This plate ties a heat sealer's press together. Datum: middle of the underside; x right, y rear, in mm.

It closes a 320 x 260 cabinet with M5 threads at x 0, ±150, y ±120. On top: the lower jaw's holder, 206 x 42 at y 72, with M4 screws at x 0, ±94, y 55.5, 88.5 and 4 mm dowels at x -23.5, 80; two 34 mm guide sleeves at x ±133, y 72, M4 on a 30 square; the table's 24 mm collar at y -30, M4 at x ±16; guards, M4 at x ±117.5, ±148.5, y 102. Below, at y 72: cylinder, M5 on a 38 square; M8 studs at x ±88. Elsewhere below: the screw that earths the plate, M4 at x 48, y 50; five saddles for the leads, M3 at x ±76, y 10, at x ±68, y 64 and at x -50, y -6. Leads and 4 mm rods pass at x ±109, y 55 to 82.

Cylinder: 880 N up; jaw: 853 N down over 200 mm. At most 14 kg. Wiped with alcohol; 300 a year.

The cylinder pushes up in the middle while the jaw presses down along its length, so the plate bends between them. The moment is 853 x 200 / 8 = 21,300 N·mm. At 15 mm thick, even the 42 mm strip under the holder, less its two 4 mm screw holes, would see only 21,300 / (34 x 15² / 6) = 17 MPa. A 25 mm plate would weigh about 16 kg and break the limit.

The blank is plasma cut from S235. Both faces are ground: the top aligns holder and guide sleeves, the underside the cylinder. Milling then adds the seats: 34 mm for the sleeves and 24 mm for the collar, each with a 0.5 mm lead-in.

The cabinet screws' heads sink 5.2 mm, which puts them below the wiped surface. Leads and rods pass two 10 x 38 mm slots, chamfered to protect the leads. The plate is satin chromed, with seats and threads masked.

CAD program (FreeCAD, mm):

```python
"""Deck. The frame of the press; the origin is under its middle."""

import FreeCAD as App
import Part
from FreeCAD import Vector

PITCH = {3: 0.5, 4: 0.7, 5: 0.8, 6: 1, 8: 1.25, 10: 1.5, 12: 1.75}
CLEAR = {3: 3.4, 4: 4.5, 5: 5.5, 6: 6.6, 8: 9, 10: 11}
HEAD_BORE = {4: 7.4, 5: 10, 6: 11, 8: 15}  # counterbores for ISO 4762 heads
SIDES = (-1, 1)
CORNER, EDGE = 1, 0.5  # chamfers on upright corners, and on edges and the mouths of seats
WIDTH, DEPTH = 320, 260
DECK_T, DECK_EDGE = 15, 1
DECK_THREAD = 12  # of the M4 holes in its top
DECK_SPOTS, DECK_SINK = [(x, j * 120) for j in SIDES for x in (-150, 0, 150)], 5.2
HEAD_Y = 72
LEAD_SLOT_X, LEAD_SLOT = 108, (10, 38, 4)  # way down for the jaws' leads
DECK_EARTH = (48, 50)
MICA_T = 3
LOWER_PLIES = 5
LOWER_MICA_T = LOWER_PLIES * MICA_T
LOWER_HOLDER_T = 10
HOLDER_SPOTS = [(x, j * 16.5) for x in (-94, 0, 94) for j in SIDES]
DOWEL_PILOT = 3.8
DOWEL_FREE = 4.03
DOWEL_SPOTS = [(-23.5, 0), (80, 0)]
LOWER_DOWEL_L = 35
DOWEL_IN_JAW = 4
DECK_DOWEL_SEAT = LOWER_DOWEL_L - DOWEL_IN_JAW - LOWER_MICA_T - LOWER_HOLDER_T + 1
REAMER_RUN_OUT = 0.6  # a dowel's seat is drilled so much deeper than it is reamed
ROD_X = 133
GUIDE_D = 34
GUIDE_SPOTS = [(i * 15, j * 15) for i in SIDES for j in SIDES]
CYL_SPOTS = [(i * 19, j * 19) for i in SIDES for j in SIDES]
STOP_X = 88
LOWER_GUARD_X = 108
LOWER_GUARD_SPOTS = [(x, 30) for x in (9.5, 40.5)]
TABLE_Y = -30
COLLAR_SCREW_X = 16
COLLAR_SPIGOT = 24
DECK_SADDLES = [(-76, 10, 180), (76, 10, 0), (-68, 64, 90), (68, 64, 90), (-50, -6, 90)]
UP, DOWN = App.Rotation(), App.Rotation(Vector(1, 0, 0), 180)


def at(x, y, z, facing=UP):
    return App.Placement(Vector(x, y, z), facing)


def bore(d, depth):
    """A cutter with its mouth at the origin, going down."""
    return Part.makeCylinder(d / 2, depth, Vector(0, 0, -depth))


def counterbore(d, depth, sink_d, sink):
    return bore(d, depth).fuse(bore(sink_d, sink))


def tap_drill(d):
    return round(d - PITCH[d], 1)


def pilot_depth(d, depth):
    """A blind hole is drilled three pitches deeper than its thread."""
    return depth + 3 * PITCH[d]


def blind_thread(d, depth):
    return counterbore(tap_drill(d), pilot_depth(d, depth), d, depth)


def dowel_seat(depth):
    return counterbore(DOWEL_PILOT, depth + REAMER_RUN_OUT, DOWEL_FREE, depth)


def seat(d, depth):
    """An H7 bore with a lead-in."""
    lead_in = Part.makeCone(d / 2, d / 2 + EDGE, EDGE, Vector(0, 0, -EDGE))
    return bore(d, depth).fuse(lead_in)


def top_edges(shape):
    top = shape.BoundBox.ZMax
    return [e for e in shape.Edges if abs(e.CenterOfMass.z - top) < 0.01]


def upright_edges(shape):
    return [
        e for e in shape.Edges
        if abs(e.Vertexes[0].Z - e.Vertexes[-1].Z) > 0.01
    ]


GUIDE_SEATS = [(s * ROD_X, HEAD_Y) for s in SIDES]
LEAD_SLOT_SPOTS = [(s * LEAD_SLOT_X, HEAD_Y) for s in SIDES]
STOP_SPOTS = [(s * STOP_X, HEAD_Y) for s in SIDES]
DECK_DOWELS = [(x, HEAD_Y + y) for x, y in DOWEL_SPOTS]
DECK_TOP_THREADS = [
    *[(s * COLLAR_SCREW_X, TABLE_Y) for s in SIDES],
    *[(u + x, v + y) for u, v in GUIDE_SEATS for x, y in GUIDE_SPOTS],
    *[(x, HEAD_Y + y) for x, y in HOLDER_SPOTS],
    *[(s * (LOWER_GUARD_X + x), HEAD_Y + y) for s in SIDES for x, y in LOWER_GUARD_SPOTS],
]
DECK_BLIND_THREADS = {  # in the underside, as size, depth and places
    "cylinder": (5, 10, [(x, HEAD_Y + y) for x, y in CYL_SPOTS]),
    "earth screw": (4, 9, [DECK_EARTH]),
    "saddles": (3, 6, [(x, y) for x, y, _ in DECK_SADDLES]),
}

deck = Part.makeBox(WIDTH, DEPTH, DECK_T, Vector(-WIDTH / 2, -DEPTH / 2, 0))
deck = deck.makeChamfer(CORNER, upright_edges(deck))
deck = deck.makeChamfer(DECK_EDGE, top_edges(deck))

slot_x, slot_y, slot_r = LEAD_SLOT
slot = Part.makeBox(slot_x, slot_y, DECK_T, Vector(-slot_x / 2, -slot_y / 2, 0))
slot = slot.makeFillet(slot_r, upright_edges(slot))
deck = deck.cut([slot.translated(Vector(x, y, 0)) for x, y in LEAD_SLOT_SPOTS])
slot_mouths = [
    e for e in deck.Edges
    if abs(e.CenterOfMass.y - HEAD_Y) < slot_y / 2 + 0.1
    and abs(e.CenterOfMass.z - DECK_T / 2) > 1
]
deck = deck.makeChamfer(EDGE, slot_mouths)

top_holes = [
    (counterbore(CLEAR[5], DECK_T, HEAD_BORE[5], DECK_SINK), DECK_SPOTS),
    (seat(COLLAR_SPIGOT, DECK_T), [(0, TABLE_Y)]),
    (seat(GUIDE_D, DECK_T), GUIDE_SEATS),
    (counterbore(tap_drill(4), DECK_T, 4, DECK_THREAD), DECK_TOP_THREADS),
    (bore(8, DECK_T), STOP_SPOTS),
    (dowel_seat(DECK_DOWEL_SEAT), DECK_DOWELS),
]
cutters = []
for hole, spots in top_holes:
    cutters += [hole.transformed(at(x, y, DECK_T).toMatrix()) for x, y in spots]
for d, depth, spots in DECK_BLIND_THREADS.values():
    hole = blind_thread(d, depth)
    cutters += [hole.transformed(at(x, y, 0, DOWN).toMatrix()) for x, y in spots]
deck = deck.cut(cutters).removeSplitter()

result = deck
Part.show(result)
```
